A tablet on a swing arm hangs from the back of a wheeled cabinet, and its load has to be spread into the cabinet's welded steel frame. The part spans two posts, 25 mm square, whose inner faces are 135 mm apart; a steel carrier for the arm, 100 mm wide and 66 mm high, is welded to its middle, with the carrier's front face on the posts' rear plane. With a hand's 50 N on the tablet, the arm's moment reaches about 30 N m, backward or sideways depending on where it is swung; the yearly need is 200, for indoor use.

The moment enters through the carrier's welds, so their height matters more than the tube's strength. I take rectangular tube, 50 × 25 × 2 mm in S235, and stand it on edge. The upper and lower welds are then 50 mm apart and see 30 / 0.05 = 600 N; on a 25 mm tube they would see twice that.

The 25 mm depth matches the posts, so the carrier's face lies flush. With the arm pointing back, each end takes 15 N m of torsion, about 3.4 MPa. With it pointing sideways, bending gives about 4 MPa. The piece is sawn square to 135 mm and needs no holes, since both neighbours are welded on.

The model, in build123d:

```python
"""Bracket rail. The origin is its middle; z runs along it from post to post, and x, its 50 mm side, is upright in the cabinet."""

from build123d import *

HERE = Location()
TUBE = 25
TUBE_WALL = 2
REAR_POST = (80, -145)


def outline(points, radius=0):
    """A flat face through the corners (x, y) or (x, y, radius)."""
    with BuildSketch(mode=Mode.PRIVATE) as sketch:
        corners = [p[:2] for p in points]
        clockwise = sum(a[0] * b[1] - a[1] * b[0] for a, b in zip(corners, corners[1:] + corners[:1])) < 0
        Polygon(*(corners[::-1] if clockwise else corners), align=None)
        for p in points:
            if r := p[2] if len(p) > 2 else radius:
                fillet(sketch.vertices().sort_by_distance((*p[:2], 0))[0], r)
    return sketch.sketch.face()


def oblong(x0, x1, y0, y1, radius=0):
    return outline([(x0, y0), (x1, y0), (x1, y1), (x0, y1)], radius)


def slab(face, z0, z1, at=HERE, mode=Mode.ADD):
    """Extrudes a face from z0 to z1 of the frame at."""
    extrude(face.moved(at * Pos(0, 0, z0)), z1 - z0, dir=Plane(at).z_dir, mode=mode)


def box(x0, x1, y0, y1, z0, z1, radius=0, at=HERE, mode=Mode.ADD):
    slab(oblong(x0, x1, y0, y1, radius), z0, z1, at, mode)


def box_tube(wide, high, wall, z0, z1):
    box(-wide / 2, wide / 2, -high / 2, high / 2, z0, z1, 1.5 * wall)
    box(wall - wide / 2, wide / 2 - wall, wall - high / 2, high / 2 - wall, z0, z1, 0.5 * wall, mode=Mode.SUBTRACT)


half = REAR_POST[0] - TUBE / 2
with BuildPart() as rail:
    box_tube(2 * TUBE, TUBE, TUBE_WALL, -half, half)

result = rail.part
```
